- Two of these stand on the turntable inside a robot's column. Each holds the lower end of a counterweight's guide rod and catches the weight if it runs too low.
- Datum: the turntable's top, 25 mm steel plate.
- Guide rod: 16 mm, upright, M16 thread at its lower end, 24 mm of it engaged. It is drawn to 20 kN.
- A polyurethane ring, 30 mm outside, 17 mm bore and 30 mm high, sits on the post round the rod.
- At the end of normal travel the weight's guide shoe is 255 mm above the table. It should touch the ring 40 mm further down.
- The weight is 159 kg and moves at up to 0.55 m/s.
- Dry and closed in; 240 a year.

The height follows from the stop: 255 less 40 mm of overrun and 30 mm of buffer ring leaves 185 mm.

I take 30 mm round bar, so the buffer ring rests on its full width. It is S235, because the post is welded to the table. The rod's 20 kN pull is the steady load. Round the M16 thread 506 mm² of steel remain, which gives 40 MPa. A landing weight pushes the other way and relieves it.

The top end is tapped 28 mm deep for 24 mm of rod, so the rod never bottoms before it is tight. That engagement is one and a half diameters, enough in mild steel. The bar is sawn, drilled and tapped, and has no other features.

The model, in FreeCAD:

```python
"""Rest post."""

import FreeCAD as App
import Part
from FreeCAD import Vector

PITCH = {4: 0.7, 5: 0.8, 6: 1, 8: 1.25, 10: 1.5, 12: 1.75, 14: 2, 16: 2}
POST_D = 30
ROD_D = 16
ROD_FOOT = 24
REST_L = 185


def drilled(shape, top, d, depth):
    return shape.cut(Part.makeCylinder(d / 2, depth, top - Vector(0, 0, depth)))


def tapped(shape, top, d, depth):
    """A blind thread, drilled three pitches deeper."""
    shape = drilled(shape, top, d, depth)
    return drilled(shape, top, round(d - PITCH[d] + 0.01, 1), depth + 3 * PITCH[d])


def make_rest_post():
    post = Part.makeCylinder(POST_D / 2, REST_L)
    return tapped(post, Vector(0, 0, REST_L), ROD_D, ROD_FOOT + 4)


result = make_rest_post()
Part.show(result)
```
